Two of the four rotors on a 49 g toy quadcopter turn anticlockwise seen from above, and this is their propeller. Heights are in millimetres above the motor can's front face.
- Shaft: 1 mm diameter, end at 5.0, plain; the motor's nose reaches 0.5. The propeller must stay on without a tool or glue, and its height must not depend on the assembler.
- Housing round the motor: top at 1.5, with a 4.8 mm mouth.
- Guard and neighbouring parts allow a sweep of 44 mm diameter; blades must stay above 1.7.
- Hover: 0.12 N at 29,000 rpm for about 0.47 mN m. Full throttle: 0.2 N at 36,500 rpm.
- It may strike a finger or a curtain.
- 400,000 a year.

At 0.12 N from so small a disc, diameter matters most, so I use 41 mm of the 44 allowed. Two blades have a 23 mm pitch; at 29,000 rpm that is an advance of 11 m/s, against about 6 m/s of air through the disc in hover. The chord grows to 7.25 mm at 15 mm radius and narrows to the tip.

The sections are aerofoils, 0.75 mm thick from 10 to 17.5 mm radius, with a round nose and a 0.25 mm trailing edge. Moulded PA6 fills that edge and is tough, which helps in a strike.

The bore is 0.96 mm for a push fit on the shaft, and a ground core pin holds its size. It is blind, so the shaft's end sets the height, and it grips over 4 mm less a short lead-in. To gain that length, a 3 mm neck reaches down into the housing's mouth and stops 0.5 mm above the motor's nose.

The model, in build123d:

```python
"""Propeller CCW. Here z = 0 lies 3.4 mm above the motor can's front face.

MOTOR_TOP and PROP_Z are the heights of that face and of z = 0 above the plane where the two halves of the motor's housing meet.
"""

import math
from build123d import *

DRAFT = 0.7
SHAFT_OUT = 5
MOTOR_TOP = 9.4
PROP_Z = 12.8
PROP_D, PROP_PITCH, ROOT_ANGLE = 41, 23, 25
HUB_D, HUB_UP, HUB_DOWN = 4.3, 2.7, 1.4
NECK_D, NECK_DOWN = 3, 2.4
PROP_BORE = 0.96  # from a ground core pin, which holds it to 0.015
BORE_TOP = MOTOR_TOP + SHAFT_OUT - PROP_Z  # the shaft's end sets the propeller's height
DIMPLE_D, DIMPLE_DEEP = 0.9, 0.3
BLADE_RISE, CAMBER_R, TRAILING_T = 0.3, 15, 0.25
BLADE = [(1, 3.2, 1), (3, 3.95, 0.9), (5, 4.7, 0.85), (7.5, 5.7, 0.8), (10, 6.6, 0.75), (12.5, 7.2, 0.75), (15, 7.25, 0.75), (17.5, 6.2, 0.75),
         (19.3, 4.2, 0.65), (20.1, 2.5, 0.5), (PROP_D / 2, 0.8, 0.3)]  # radius, chord in plan, thickness
FOIL = [(0.04, 0.5), (0.16, 0.88), (0.36, 1), (0.64, 0.92), (0.87, 0.68)]  # share of the chord from the nose, share of the thickness
LOW = (Align.CENTER, Align.CENTER, Align.MIN)


def lean(height, angle=DRAFT):
    return height * math.tan(math.radians(angle))


def corner(sketch, x, y):
    return sketch.vertices().sort_by_distance((x, y, 0))[0]


def mean_line(radius, y):
    """Height of the blade's middle at that radius, y ahead of its axis: the pitch's slope and an even camber."""
    return BLADE_RISE + y * min(PROP_PITCH / (2 * math.pi * radius), lean(1, ROOT_ANGLE)) - y ** 2 / (2 * CAMBER_R)


def blade():
    """One blade along +x that leads with its +y edge: aerofoils with a round nose and a thin trailing edge."""
    with BuildPart() as foil:
        for radius, chord, thickness in BLADE:
            side = [(chord * (0.5 - along), thickness * share / 2) for along, share in FOIL] + [(-chord / 2, TRAILING_T / 2)]
            outline = [(y, mean_line(radius, y) + z) for y, z in (*reversed(side), (chord / 2, 0), *[(y, -z) for y, z in side])]
            with BuildSketch(Plane.YZ.offset(radius)):
                with BuildLine():
                    add(Edge.make_spline(outline, parameters=list(range(len(outline)))))
                    Line(outline[-1], outline[0])
                make_face()
        loft()
    return foil.part


foil = blade()
with BuildPart() as propeller:
    with BuildSketch(Plane.XZ) as hub:
        Polygon((0, -NECK_DOWN), (NECK_D / 2, -NECK_DOWN), (NECK_D / 2, -HUB_DOWN - 0.4), (HUB_D / 2, -HUB_DOWN), (HUB_D / 2, HUB_UP), (0, HUB_UP), align=None)
        fillet(corner(hub, HUB_D / 2, HUB_UP), 1.1)
    revolve(axis=Axis.Z)
    with PolarLocations(0, 2):
        add(foil)
    with Locations((0, 0, HUB_UP)):
        Hole(DIMPLE_D / 2, DIMPLE_DEEP)
    with Locations((0, 0, -NECK_DOWN)):
        Cylinder(PROP_BORE / 2, NECK_DOWN + BORE_TOP, align=LOW, mode=Mode.SUBTRACT)  # push fit on the 1 mm shaft
        Cone(PROP_BORE / 2 + 0.2, PROP_BORE / 2, 0.3, align=LOW, mode=Mode.SUBTRACT)

result = propeller.part
```
